The third reduction stage of a steering servo needs its wheel. It is fixed on a separate steel pinion and turns with it on a pin.

Measure heights from the pinion's shoulder, where the wheel seats. Above the shoulder the pinion has a stub of Ø7.04, 3.2 mm long, whose end runs against a bush at 3.4 mm. The driving pinion is hardened steel with 14 teeth, module 0.4, 20°, shift +0.5; it stands 13.6 mm away and its teeth reach from −0.4 to 3.2 mm. On the other side, 16.8 mm from the wheel's axis, is the Ø11.04 output shaft.

When the servo stalls, the wheel carries 1.1 N·m, in either direction. It runs greased in a closed case; 10,000 pieces a year.

Stall torque puts 1.1 / 0.0108 = 102 N on the teeth. Over a 3 mm face against a 14-tooth pinion, that is about 1,300 MPa on the flanks, far beyond brass. The wheel is therefore 16MnCr5, hobbed, case-hardened and ground in the bore.

The centre distance asks for 54 teeth, with a shift of −0.5 against the pinion's +0.5. Their tips come to Ø22.0 and pass the output shaft with 0.28 mm to spare, so a coarser or larger wheel has no room.

The 3 mm width lies wholly within the driving pinion's teeth. It also leaves the last 0.2 mm of the stub standing out, so the small stub end rubs on the bush and not the wheel's face. The bore is Ø7.0 for a press fit of 0.04 mm, with 0.2 mm chamfers at both ends. A plain disc is enough; a hub would only take height.

CAD program (CadQuery, mm):

```python
"""Wheel 3."""

import math
import cadquery as cq

STAGE_3 = (0.4, 14, 54, 0.5)
BACKLASH, PRESSURE_ANGLE = 0.03, 20
TOPPING_SHIFT = 0.35  # teeth that are shifted further are topped, so that their hardened tips keep a land of 0.45 module
WHEEL_3_W = 3
SEAT_3 = 7
BORE_BREAK = 0.2


def wheel_of(stage):
    return stage[0], stage[2], -stage[3]


def tip_d(module, teeth, shift):
    return module * (teeth + 2 + 2 * min(shift, TOPPING_SHIFT))


def teeth_outline(module, teeth, shift):
    """Involute spur teeth, with a tooth on +X."""
    alpha, pitch_r = math.radians(PRESSURE_ANGLE), module * teeth / 2
    base_r, root_r, tip_r = pitch_r * math.cos(alpha), pitch_r - module * (1.25 - shift), tip_d(module, teeth, shift) / 2
    thickness = module * (math.pi / 2 + 2 * shift * math.tan(alpha)) - BACKLASH
    start_r, step = max(base_r, root_r), 2 * math.pi / teeth
    mid_r = (start_r + tip_r) / 2

    def polar(r, turn):
        return r * math.cos(turn), r * math.sin(turn)

    def flank(r, k, side):
        roll = math.acos(min(base_r / r, 1))
        turn = k * step + side * (thickness / (2 * pitch_r) + math.tan(alpha) - alpha - math.tan(roll) + roll)
        return polar(r, turn)

    gear = cq.Workplane("XY").moveTo(*flank(root_r, 0, -1))
    for k in range(teeth):
        if start_r > root_r:
            gear = gear.lineTo(*flank(start_r, k, -1))
        gear = (
            gear.threePointArc(flank(mid_r, k, -1), flank(tip_r, k, -1))
            .threePointArc(polar(tip_r, k * step), flank(tip_r, k, 1))
            .threePointArc(flank(mid_r, k, 1), flank(start_r, k, 1))
        )
        if start_r > root_r:
            gear = gear.lineTo(*flank(root_r, k, 1))
        gear = gear.threePointArc(polar(root_r, (k + 0.5) * step), flank(root_r, k + 1, -1))
    return gear.close()


stage = STAGE_3
width = WHEEL_3_W
seat = SEAT_3

result = (
    teeth_outline(*wheel_of(stage))
    .extrude(width)
    .faces(">Z")
    .workplane(origin=(0, 0, 0))
    .hole(seat)
    .edges("%CIRCLE")
    .filter(lambda e: e.IsClosed())
    .chamfer(BORE_BREAK)
)
```
